This link joins a robot's shoulder axis J2 to its elbow axis J3, from one side. Datum: J2; z toward J3, x forward, y along both axes.

- J2 reducer case on y −111: pilot 186 H7, sixteen M8 on 206, first at 11.25°.
- J3 at z 840, case on y −95: pilot 135 H7, sixteen M6 on 149, first at 11.25°.
- Stop lugs round J2: 30° back from z, radius 179, to y −92; 5.5° forward, radius 140, to y −91.
- Round J3: a lug toward J2, radius 104, to y −78; an M16 dog 116° back from z, radius 104, y −95.
- Cable brackets facing −y, two M6 26 apart along the arm: (−127, −230, 79) and (−111, −222, 731).
- Beside each bracket, two M6 bosses for a dress pack, 76 apart along the arm and 12 forward of the bracket's screws.
- Zero marks, 3 mm dimples that line up with those on the next links: on the front of J2's hub at y −118, on the top of J3's at y −102.
- At mid-length, nothing forward of the J2–J3 line: parts stand there.
- Peak torque 3,060 N m at J2, 1,030 at J3.
- 200 a year.

Stops that strike cast lugs, and a link that must not break, point to ductile iron. A hollow, curved shape at 200 a year points to sand casting.

The arm bows back by 102 mm. At mid-length it is 156 wide, so its front stays 24 mm behind the line between the axes. There the section is a closed box, 108 deep with 7 mm walls. Even the full 3,060 N m gives about 20 MPa in a plain box of that size; the bevelled corners raise it somewhat. A closed box also resists the twist that comes from carrying the load off to one side.

Toward the ends the inner wall thickens to about 30 mm, to take the reducers' pilots and threads. Lugs, dog boss and bracket pads are cast on. Round openings on both sides hold the core and let the sand out. Two small holes in the outer face, level with J2, drain the arm when it lies on that side. With the arm upright, these two alone would leave up to 105 mm of water below them, so an 8 mm drain goes through the rim straight below J2, at y −152, where the hollow reaches lowest. The two holes also help to hold the casting while it is milled; only 28 mm apart, they need clamps near J3 beside them.

The model, in CadQuery:

```python
"""Lower arm."""

import math
import cadquery as cq

X, Y, Z = cq.Vector(1, 0, 0), cq.Vector(0, 1, 0), cq.Vector(0, 0, 1)


def frame(origin, z, x):
    return cq.Location(cq.Plane(cq.Vector(origin), x, z))


def pos(x, y, z):
    return cq.Location(cq.Vector(x, y, z))


def up(z):
    return pos(0, 0, z)


def down(z):
    """At height z, looking the other way."""
    return cq.Location(cq.Vector(0, 0, z), X, 180)


def swung(angle):
    """Turned about the y axis."""
    return cq.Location(cq.Vector(0, 0, 0), Y, angle)


def polar(r, angle):
    return r * math.cos(math.radians(angle)), r * math.sin(math.radians(angle))


def circle(d, count, start=0.0):
    return [polar(d / 2, start + k * 360 / count) for k in range(count)]


def box(x0, x1, y0, y1, r=0):
    return [(x0, y0, r), (x1, y0, r), (x1, y1, r), (x0, y1, r)]


def outline(points, plane="XY"):
    """A closed wire through (x, y) or (x, y, corner radius)."""
    spots, stops = [cq.Vector(p[0], p[1], 0) for p in points], []
    for k, p in enumerate(points):
        here, radius = spots[k], p[2] if len(p) > 2 else 0
        if radius:
            back, on = (spots[k - 1] - here).normalized(), (spots[(k + 1) % len(spots)] - here).normalized()
            half = back.getAngle(on) / 2
            run = radius / math.tan(half)
            stops.append((here + back * run, here + (back + on).normalized() * (radius / math.sin(half) - radius), here + on * run))
        else:
            stops.append((here,))
    wire = cq.Workplane(plane).moveTo(stops[0][0].x, stops[0][0].y)
    for k, stop in enumerate(stops):
        if k:
            wire = wire.lineTo(stop[0].x, stop[0].y)
        if len(stop) == 3:
            wire = wire.threePointArc(stop[1], stop[2])
    return wire.close()


def revolved(profile, at):
    return outline(profile, "XZ").revolve(360, (0, 0), (0, 1)).val().moved(at)


PITCH = {3: 0.5, 4: 0.7, 5: 0.8, 6: 1, 8: 1.25, 10: 1.5, 12: 1.75, 16: 2, 20: 2.5}  # ISO 261 coarse
LEAD_IN = 0.6
DRAFT = 2


def bore(at, d, height, fit=False):
    """A round cut upward from its floor; a fit has a lead-in."""
    r = d / 2
    wall = [(r, height - LEAD_IN), (r + LEAD_IN, height)] if fit else [(r, height)]
    return [revolved([(0, 0), (r, 0), *wall, (0, height)], at)]


def flat(at, length, width, height, radius=10):
    """A faced pad or pocket, upward from its floor."""
    return [outline(box(-length / 2, length / 2, -width / 2, width / 2, radius)).extrude(height).val().moved(at)]


def drill(at, points, d, depth, kind="plain", thread=0):
    """Holes of a kind: plain, flat (counterbore) or tap."""
    r = d / 2
    if kind == "tap":
        core = tap_drill(d) / 2
        wall = [(r, -thread), (core, -thread), (core, -depth), (0, -depth - 0.6 * core)]
    else:
        wall = [(r, -depth), (0, -depth - (0 if kind == "flat" else 0.6 * r))]
    return [revolved([(0, 0), (r, 0), *wall], at * pos(x, y, 0)) for x, y in points]


def tap_drill(d):
    return d - PITCH[d]


def tapped(at, points, m, length, grip, through=0):
    """Holes for a pattern of cap screws. at lies on the tapped face, and the heads bear grip above it."""
    thread = through or math.ceil(length - grip + 2 * PITCH[m])
    return drill(at, points, m, thread + math.ceil((4 if through else 2.5) * PITCH[m]), "tap", thread)


LOWER_ARM = 840
ALONG_Y = frame((0, 0, 0), Y, X)
AGAINST_Y = frame((0, 0, 0), -Y, X)
ZERO_MARKS = [drill(frame(cq.Vector(spot) + out, out, Y), [(0, 0)], 3, 2)
              for spot, out in (((113.2, -118, 0), X), ((0, -102, LOWER_ARM + 82.4), Z))]
BRACKET_L = 44
BRACKET_W = 76
BRACKET_T = 3


def bracket_bolts(at):
    return tapped(at, [(-13, 0), (13, 0)], 6, 12, BRACKET_T)


def dog_seat(at, through=0):
    """The seat of a stop dog: the head of a cap screw, in a polyurethane sleeve."""
    return [drill(at * up(20), [(0, 0)], 34, 20, "flat"), tapped(at, [(0, 0)], 16, 25, 0, through)]


# flange, body, flange_z0, case_bolts
J2_REDUCER = (224, 186, -66, (circle(206, 16, 11.25), 8, 30, 14))
J3_REDUCER = (165, 135, -50, (circle(149, 16, 11.25), 6, 25, 12))
CARRIER_Y = -45
PIVOT = pos(0, CARRIER_Y, 0) * ALONG_Y
J2_STOP_R = 179
J2_DOG_R = 140
ARM_BOW, ARM_PARTING, ARM_WALL = 102, -152, 7
ARM_RADIUS = (ARM_BOW ** 2 + (LOWER_ARM / 2) ** 2) / (2 * ARM_BOW)
ARM_SWEEP = math.degrees(math.asin(LOWER_ARM / 2 / ARM_RADIUS))
ARM_ROWS = [(115, -232, -108, 40, 26, 40, 26, 4, 34), (94, -232, -117, 54, 36, 25, 18, 14, 12), (83, -230, -120, 56, 38, 20, 16, 18, ARM_WALL),
            (78, -228, -120, 56, 38, 20, 16, 18, ARM_WALL), (76, -226, -119, 54, 36, 20, 16, 18, ARM_WALL), (78, -217, -112, 48, 32, 27, 20, 14, 10),
            (85, -215, -92, 42, 28, 42, 28, 4, 30)]


def arm_station(share):
    """x toward the arm's back, y along the J2 axis, at a share of the way from J2 to J3."""
    across, along = polar(1, ARM_SWEEP * (2 * share - 1))
    return frame((ARM_RADIUS * (1 - across) - ARM_BOW, 0, LOWER_ARM / 2 + ARM_RADIUS * along),
                 cq.Vector(-along, 0, -across), cq.Vector(-across, 0, along))


ARM_BRACKETS = [arm_station(share) * frame((back, y, 0), -Y, -Z) for share, back, y in ((0.135, 85, -230), (0.84, 60, -222))]
ARM_BOSSES = [(-38, -12), (38, -12)]  # a tapped boss for a dress pack on each side of a bracket
J3_STOP_R = 104
ARM_LUGS = [(swung(-30) * up(J2_STOP_R), 16, 22.5, -92), (swung(5.5) * up(J2_DOG_R), 16, 16, -91), (up(LOWER_ARM) * swung(179) * up(J3_STOP_R), 14, 15, -78)]
ARM_DOG = up(LOWER_ARM) * swung(-116) * pos(0, -95, J3_STOP_R) * ALONG_Y  # meets the elbow's ledge at the top of J3
ARM_CORE_HOLE, ARM_CORE_MOUTH = 48, [(0, 30), (23, 30), (31, 36), (31, 84), (0, 84)]
ARM_DRAINS = drill(pos(0, -233, 0) * AGAINST_Y, [(-14, 0), (14, 0)], 5.5, 12)  # they also help to hold the casting on the mill
ARM_RIM_DRAIN = drill(pos(0, ARM_PARTING, 0) * down(-116), [(0, 0)], 8, 12)  # at the hollow's lowest point when the arm is upright
ARM_CORE_PRINTS = [(pos(0, -180, LOWER_ARM + 12) * AGAINST_Y, ARM_CORE_HOLE), (pos(0, -140, LOWER_ARM) * ALONG_Y, 96), (pos(0, -150, 0) * ALONG_Y, 130),
                   *((arm_station(share) * frame((0, -160, 0), Y, X), ARM_CORE_HOLE) for share in (0.32, 0.6))]
ARM_CUTS = [ARM_DRAINS, ARM_RIM_DRAIN]
for at, (flange, body, flange_z0, case_bolts) in ((PIVOT, J2_REDUCER), (up(LOWER_ARM) * PIVOT, J3_REDUCER)):
    ARM_CUTS += [bore(at * up(flange_z0), flange + 10, 8), bore(at * up(flange_z0 - 14), body, 14, True), tapped(at * up(flange_z0), *case_bolts)]
for at in ARM_BRACKETS:
    ARM_CUTS += [flat(at, BRACKET_L + 72, BRACKET_W + 8, 14), bracket_bolts(at), drill(at, ARM_BOSSES, 6, 13, "tap", 10)]
ARM_CUTS += dog_seat(ARM_DOG, 33)


def drafted(points, height, at, edge, draft=DRAFT):
    """A cast block: the outline at z = 0, drawn in toward its top, with rounded edges."""
    return outline(points).extrude(height, taper=draft).faces(">Z").edges().fillet(edge).val().moved(at)


def group(shapes):
    return cq.Workplane("XY").newObject(shapes)


def machine(piece, cuts):
    """Takes faces, bores and holes out of the piece."""
    for cut in cuts:
        piece = piece.cut(group(cut), clean=False)
    return piece


def eased(rows, count, places):
    """count rows at even steps, on curves that pass through the given ones and never overshoot them."""
    steps = [b - a for a, b in zip(places, places[1:])]
    rates = [[(v - u) / h for u, v in zip(a, b)] for a, b, h in zip(rows, rows[1:], steps)]
    slopes = [rates[0], *([2 * p * q / (p + q) if p * q > 0 else 0 for p, q in zip(a, b)] for a, b in zip(rates, rates[1:])), rates[-1]]
    out = []
    for i in range(count):
        s = places[0] + (places[-1] - places[0]) * i / (count - 1)
        k = max(j for j in range(len(steps)) if places[j] <= s)
        t, h = (s - places[k]) / steps[k], steps[k]
        out.append([(1 + 2 * t) * (1 - t) ** 2 * a + t * (1 - t) ** 2 * h * p + t * t * (3 - 2 * t) * b + t * t * (t - 1) * h * q
                    for a, b, p, q in zip(rows[k], rows[k + 1], slopes[k], slopes[k + 1])])
    return out


def arm_points(row, wall):
    half, outer, inner, back, back_deep, front, front_deep, edge, inner_wall = row
    if wall:
        half, outer, inner, edge = half - wall, outer + wall, inner - inner_wall, 6
    lean = math.tan(math.radians(DRAFT + 1))
    rear = [(half - lean * (inner - ARM_PARTING), inner, edge), (half, ARM_PARTING), (half - lean * (ARM_PARTING - outer - back_deep), outer + back_deep, 24 - wall), (half - back, outer, 24 - wall)]
    fore = [(front - half, outer, 24 - wall), (lean * (ARM_PARTING - outer - front_deep) - half, outer + front_deep, 24 - wall), (-half, ARM_PARTING), (-rear[0][0], inner, edge)]
    return rear + fore


def arm_body(wall=0):
    """The bow, lofted through its sections, and a half hub at each end."""
    rows = eased([ARM_ROWS[0], *ARM_ROWS, ARM_ROWS[-1]], 25, [0, 0.1, 1, 2, 3, 4, 5, 5.9, 6])
    for k, row in enumerate(rows):  # the inner face stays flat under each reducer
        for end, reach in ((0, 3), (24, 2)):
            share = min(max((abs(k - end) - reach) / 2, 0), 1)
            row[2], row[7], row[8] = (rows[end][i] + (row[i] - rows[end][i]) * share for i in (2, 7, 8))
    sections = [outline(arm_points(row, wall)).val().moved(arm_station(k / 24)) for k, row in enumerate(rows)]
    body = cq.Workplane(obj=cq.Solid.makeLoft(sections))
    for share, row, side in ((0, ARM_ROWS[0], -1), (1, ARM_ROWS[-1], 1)):
        half = arm_points(row, wall)[:4]
        hub = outline([(0, half[0][1]), *half, (0, half[3][1])]).revolve(180, (0, 0), (0, side), clean=False)
        body = body.union(group([hub.val().moved(arm_station(share))]), clean=False)
    return body


def lower_arm_casting():
    body = (
        arm_body()
        .union(group([drafted(box(-34, 34, -11, 9, 8), 55, at * up(-53), 3) for at in ARM_BRACKETS]), clean=False)
        .union(group([drafted(box(-14, 14, -13, 13, 7), 54, at * pos(x, y, -52.5), 3) for at in ARM_BRACKETS for x, y in ARM_BOSSES]), clean=False)
        .union(group([drafted(box(-wide, wide, -long, long, 6), tip + 121, at * ALONG_Y * up(-121), 2, 1.2) for at, wide, long, tip in ARM_LUGS]), clean=False)
        .union(group([revolved([(0, -57), (18.5, -57), (16.5, 2.5), (0, 2.5)], ARM_DOG)]), clean=False)
    )
    core = (
        arm_body(ARM_WALL)
        .union(group([cq.Workplane("XY").circle(d / 2).extrude(85).val().moved(at) for at, d in ARM_CORE_PRINTS]), clean=False)
        .union(group([revolved(ARM_CORE_MOUTH, ARM_CORE_PRINTS[0][0])]), clean=False)
    )
    return body.cut(core, clean=False)


result = machine(lower_arm_casting(), ARM_CUTS + ZERO_MARKS)
```
